- 20,000 a year, for a greased swivel joint on outdoor machines.
- Job: carry a hard steel ball of 23.8 mm and keep it from coming out either way. Datum: the ball's centre, with the race's axis along Z.
- Outside: a 27 mm bore (H7) in a housing 12.7 mm wide. On each face a 45° lip of the housing closes to 25.9 mm; its cone leaves the bore 5.12 mm from the datum.
- Grease comes through a 4.83 mm port in the bore, centred on the mid-plane. The race may be pressed in at any angle.
- The ball's stud has a 14.5 mm collar and must tilt at least 20° every way.
- Loads: 7.5 kN radial, 2.9 kN along Z.
- Play in the finished joint: above zero and under 0.1 mm. Coatings take 0.036 mm of it and press fits up to 0.032.

A one-piece ring traps the ball when it is closed round it, so the steel must be ductile: S355, zinc plated. It is turned from tube, grooved and drilled, closed by radial dies, rolled free and ground outside to 27.04 mm for a tight fit.

The seat is 23.89 mm. After coatings and presses, at least 0.022 mm of play remains. The throats lie 5.5 mm from the middle and measure 21.2 mm, so 2.9 kN bears on about 91 mm², or 32 MPa. The collar meets them at 25.2 degrees of tilt.

The 1 mm chamfers seat the lips. A groove 5 mm wide and 0.5 deep runs round the outside, so the port finds it at any angle. One 1.5 mm hole leads to a groove 2 mm wide and 0.25 deep facing the ball. The outer lands, 2.6 mm each, carry 53 MPa at 7.5 kN.

The model, in CadQuery:

```python
"""Race. As closed round the ball and ground outside."""

from math import sqrt
import cadquery as cq

EYE_D = 27  # after plating
BALL_D = 23.8
RACE_W, MOUTH_D, MOUTH_DEPTH = 12.2, 21.8, 0.6  # at full swing the stud's collar lies flat on the mouth's cone
RACE_CHAMFER = 1  # the eye's lips lie on it, and leave a groove round the race's face
PLAY = 0.09  # on bare diameters; chrome and zinc take 0.036 and both press fits up to 0.032, which leaves 0.02 to 0.05
RACE_PRESS = 0.04  # of the ground race in the plated eye, on diameter and at most
GALLERY_W, GALLERY_DEPTH = 5, 0.5  # the grease way round the outside, which also clears the fitting's tip
CHANNEL_W, CHANNEL_DEPTH, FEED_D = 2, 0.25, 1.5  # the grease way facing the ball, and the hole to it
RACE_D, SEAT_D = EYE_D + RACE_PRESS, BALL_D + PLAY
THROAT_Z = RACE_W / 2 - MOUTH_DEPTH

outer, seat, face = RACE_D / 2, SEAT_D / 2, RACE_W / 2
throat = sqrt(seat**2 - THROAT_Z**2)

race = (
    cq.Workplane("XZ")
    .moveTo(throat, -THROAT_Z)
    .lineTo(MOUTH_D / 2, -face)
    .lineTo(outer - RACE_CHAMFER, -face)
    .lineTo(outer, -face + RACE_CHAMFER)
    .lineTo(outer, face - RACE_CHAMFER)
    .lineTo(outer - RACE_CHAMFER, face)
    .lineTo(MOUTH_D / 2, face)
    .lineTo(throat, THROAT_Z)
    .threePointArc((seat, 0), (throat, -THROAT_Z))
    .close()
    .revolve(360, (0, 0, 0), (0, 1, 0))
)

gallery = (
    cq.Workplane("XY")
    .circle(outer + GALLERY_DEPTH)
    .circle(outer - GALLERY_DEPTH)
    .extrude(GALLERY_W / 2, both=True)
)
channel = cq.Workplane("XY").circle(seat + CHANNEL_DEPTH).extrude(CHANNEL_W / 2, both=True)
feed = cq.Workplane("YZ").circle(FEED_D / 2).extrude(outer)

result = race.cut(gallery).cut(channel).cut(feed)
```
